End cap of a water-cooled spindle motor. It encloses the wiring and connects hoses and cable.

- Datum: the cap's front face, which seats on the motor body; z rearward.
- A 45.9 mm boss with a cover on it enters the cap, up to z 13. Four leads, coiled with 80 mm of slack, need about 9 mm more.
- Fastening: four M4 threads in the body, on a 69 mm circle at 45°, 135°...
- Water: two 5 mm ports in the body's face at radius 30 mm, ±26°. 3 bar.
- Hose fittings: M8 x 1 studs, 9 mm long, on 1 mm sealing rings; hexagon 13.6 mm over its corners.
- Cable socket, central: 30 mm square flange, M2.5 screws on a 23 mm square reaching 4.5 mm deep, 17.6 mm body. Its leads are drawn through the hole.
- Nothing may stand outside 80 mm.
- 3,000 a year.

Water and live wires share this piece, so they are kept apart by solid metal, except at the front joint, where the ports' O-rings do it. The wiring room is a 46 mm bore, 22 mm deep. The ports run straight through the wall outside it, with 3 mm between thread and room.

At the front each port has a recess of 8.9 x 1.15 mm for an O-ring of 1.5 mm cord: 23% squeeze, and tight enough to hold the ring during assembly. Only 2 mm of face lies between recess and wiring room, so a leaking ring would wet the wires. Test every spindle with air, as water would wet the wires and could hide under the cover: with the cap screwed down and one hose fitting plugged, put 3 bar on the other, shut off the supply and watch the gauge. If it keeps falling, find and mend the leak before the socket goes on. At the rear the M8 x 1 thread runs 10 mm deep.

The socket sits on a 43 mm boss, 4 mm high. With it the floor is 10 mm thick, so the 7.5 mm deep screw holes stay blind. Without it they would break into the wiring room. The 18 mm socket hole is chamfered on both sides, because leads slide over its edges.

The cap is turned from aluminium bar, then drilled and tapped. Clear anodising protects it from the water; the M4 screws' seats and the M2.5 threads stay bare, for earthing.

The model, in OpenSCAD:

```openscad
// Rear cap.

$fn = 96;

CASE_D = 80;
CAP_L = 28;
BOLT_CIRCLE = 69;  // M4 screws that hold the cap
CLEARANCE = 4.5;  // screw holes
SINK_D = 8;
CAP_SINK = 4.5;
WATER_D = 5;
SEAT_D = 46;
TAPPED = [2.5, 7.5];  // blind screw holes: diameter and depth of drilling
BOSS_D = 43;
BOSS_L = 4;
ROOM_L = 22;  // wiring space
SOCKET_HOLE = 18;
FUNNEL = 1.5;  // chamfers of the socket's hole, over which the leads slide
HOLE_EDGE = 0.5;
PORT_R = 30;
PORT_ANGLE = 26;
PORT_THREAD = 8;  // M8 x 1
PORT_PITCH = 1;
PORT_TAP_L = 10;
PORT_RECESS_D = 8.9;
PORT_RECESS_L = 1.15;
// Outlines: diameter, z and, where there is one, chamfer
CAP_OUTSIDE = [[CASE_D, 0, 0.2], [CASE_D, CAP_L, 0.5], [BOSS_D, CAP_L], [BOSS_D, CAP_L + BOSS_L, 0.3]];
CAP_BORE = [[SEAT_D, 0, 0.5], [SEAT_D, ROOM_L], [SOCKET_HOLE, ROOM_L, FUNNEL], [SOCKET_HOLE, CAP_L + BOSS_L, HOLE_EDGE]];
PLATE_PITCH = 23;
eps = 0.01;

// Points on a circle about the axis.
function on_circle(diameter, angles) = [for (a = angles) diameter / 2 * [cos(a), sin(a)]];

CAP_HOLES = on_circle(BOLT_CIRCLE, [45:90:315]);
PORTS = on_circle(2 * PORT_R, [PORT_ANGLE, -PORT_ANGLE]);
PLATE_HOLES = [for (p = [[1, 1], [-1, 1], [-1, -1], [1, -1]]) p * PLATE_PITCH / 2];

function reversed(list) = [for (i = [len(list) - 1:-1:0]) list[i]];

// A closed outline as [radius, z] points, with its chamfers cut.
function chamfered(outline) =
    let (corners = [for (p = outline) [p[0] / 2, p[1]]], n = len(corners))
    [for (k = [0:n - 1])
        let (corner = corners[k])
        each len(outline[k]) == 2
            ? [corner]
            : [for (other = [corners[(k + n - 1) % n], corners[(k + 1) % n]])
                corner + (other - corner) * outline[k][2] / norm(other - corner)]];

// Blind hole, down from the origin.
module hole(diameter, depth) {
    translate([0, 0, -depth])
        cylinder(d = diameter, h = depth + eps);
}

// Hole through the cap, with a counterbore, down from its rear face.
module counterbored_hole(diameter, bore_d, bore_l) {
    hole(diameter, CAP_L + eps);
    hole(bore_d, bore_l);
}

difference() {
    rotate_extrude($fn = 192)
        polygon(chamfered(concat(CAP_BORE, reversed(CAP_OUTSIDE))));

    for (p = CAP_HOLES)
        translate([p[0], p[1], CAP_L])
            counterbored_hole(CLEARANCE, SINK_D, CAP_SINK);

    for (p = PORTS) {
        translate([p[0], p[1], CAP_L])
            counterbored_hole(WATER_D, PORT_THREAD, PORT_TAP_L + 2 * PORT_PITCH);
        translate([p[0], p[1], -eps])
            cylinder(d = PORT_RECESS_D, h = PORT_RECESS_L + eps);
    }

    for (p = PLATE_HOLES)
        translate([p[0], p[1], CAP_L + BOSS_L])
            hole(TAPPED[0], TAPPED[1]);
}
```
